This part closes the outer end of a rover's axle tube and carries the wheel's shaft. Positions are from the tube's end face, outward positive.

- Tube: 39 mm bore, 42 outside. Two M4 countersunk screws come through its wall at -14, 90 degrees apart; their cones are still 6.5 across at the bore.
- Bearings, 15 x 28 x 7: at -27 to -20 and at -3 to +4. The shaft holds them together from outside.
- Shaft seal, 28 outside, 4 wide: at +5 to +9.
- The wheel's turning flange starts at +9.5.
- A ring-shaped sensor board lies against the inner end, at -27. Its two M2 screws are opposite each other at 16.5 mm radius, 30 degrees from one of the M4 screws.
- Load: 190 N radially at +22, with 95 N sideways at 203 mm radius.
- Mud and rain outside; the tube must stay dry.
- 20 a year.

The bearings see the sideways load as a couple: 95 x 203 / 24 = 800 N on each, so their seats must be true to each other and stiff.

I turn the carrier from 6061 in two chuckings and anodise it. Between the seats the bore narrows to 25 mm. That leaves a shoulder for each outer ring, and a 7 mm wall where the M4 threads go right through. Each thread has a 6.6 mm countersink, because the tube's 1.5 mm wall is too thin for the whole screw head.

The body slides into the tube with 0.05 mm of play. A lip of the tube's own 42 mm stops it on the end face, and a groove 2 mm wide behind the lip holds an O-ring. Outside, a cone runs down to 33 mm, so that mud finds no ledge. One 28 mm bore takes both the outer bearing and the seal. The M2 threads stay blind in the inner end.

The M4 screws sit 8 mm further in than the O-ring, so with bare screws water could creep past their heads into the tube, and along their threads to the bearings. I therefore set both in neutral-cure silicone, under the head and on the thread. It goes on the screw and not in the hole, so that the surplus is wiped outward and not pushed toward the bearings. It needs a day to cure before the rover gets wet, and is cleaned off and renewed whenever a screw has been out.

The model, in build123d:

```python
"""Bearing carrier. z counts outward from the rover's middle; the tube's end face is at z = 238."""

import math
from collections import namedtuple
from functools import cache
from build123d import *

TUBE_D = 42
TUBE_END = 238
NOSE_END, NOSE_D = 247, 33
TUBE_BORE = 39
RADIAL_ANGLES = (90, 180)
INNER_SINK = 6.6
WHEEL_BEARING = (15, 28, 7)  # 6902
CARRIER_Z = 211
OUTER_BEARING_Z = 235
CARRIER_SCREW_Z = 224  # inboard of the O-ring, so these screws are set in silicone
CARRIER_RING_Z = 231
INDEX_SCREW = 16.5
PITCH = {2: 0.4, 2.5: 0.45, 3: 0.5, 4: 0.7, 5: 0.8, 12: 1, 16: 1}
UP = (0, 0, 1)
BASE = (Align.CENTER, Align.CENTER, Align.MIN)
CUT = Mode.SUBTRACT
Bore = namedtuple("Bore", "at along d depth kind sink", defaults=("drill", 0))


def drill(bores):
    """Cuts a list of holes into the part being built."""
    for at, along, d, depth, kind, sink in bores:
        with Locations(Plane(at, z_dir=along)):
            Cylinder(d / 2, depth, align=BASE, mode=CUT)
            if kind == "tap":
                Cylinder((d - PITCH[d]) / 2, depth + 3 * PITCH[d], align=BASE, mode=CUT)
            if sink:
                Cone(sink / 2, d / 2, (sink - d) / 2, align=BASE, mode=CUT)


def polar(r, angle, z=0):
    return r * math.cos(math.radians(angle)), r * math.sin(math.radians(angle)), z


def radial(r, angle, z, *sizes):
    return Bore(polar(r, angle, z), polar(-1, angle), *sizes)


def corners(profile):
    """(radius, z) points of a turned profile given as (diameter, z) or (diameter, z, chamfer)."""
    points, out = [Vector(p[0] / 2, p[1]) for p in profile], []
    for k, (here, given) in enumerate(zip(points, profile)):
        sides = (points[k - 1], points[(k + 1) % len(points)])
        out += [here + (side - here).normalized() * given[2] for side in sides] if len(given) > 2 else [here]
    return [(p.X, p.Y) for p in out]


def half_section(profile):
    with BuildSketch(Plane.XZ) as sketch:
        with BuildLine():
            Polyline(corners(profile), close=True)
        make_face()
    return sketch.sketch


def turned(profile, bores=()):
    with BuildPart() as part:
        revolve(half_section(profile), Axis.Z)
        drill(bores)
    return part.part


SLIP_D = TUBE_BORE - 0.05
CARRIER = [(WHEEL_BEARING[1], CARRIER_Z, 0.3), (SLIP_D, CARRIER_Z, 0.6), (SLIP_D, CARRIER_RING_Z), (36.6, CARRIER_RING_Z), (36.6, CARRIER_RING_Z + 2),
           (SLIP_D, CARRIER_RING_Z + 2), (SLIP_D, TUBE_END), (TUBE_D, TUBE_END), (TUBE_D, TUBE_END + 2), (NOSE_D, NOSE_END), (WHEEL_BEARING[1], NOSE_END, 0.5),
           (WHEEL_BEARING[1], OUTER_BEARING_Z), (25, OUTER_BEARING_Z), (25, CARRIER_Z + WHEEL_BEARING[2]), (WHEEL_BEARING[1], CARRIER_Z + WHEEL_BEARING[2])]
INDEX_ANGLES = (60, 240)
CARRIER_BORES = [*[radial(SLIP_D / 2, a, CARRIER_SCREW_Z, 4, 7.5, "tap through", INNER_SINK) for a in RADIAL_ANGLES],
                 *[Bore(polar(INDEX_SCREW, a, CARRIER_Z), UP, 2, 5.2, "tap") for a in INDEX_ANGLES]]


@cache
def make_bearing_carrier():
    return turned(CARRIER, CARRIER_BORES)


result = make_bearing_carrier()
```
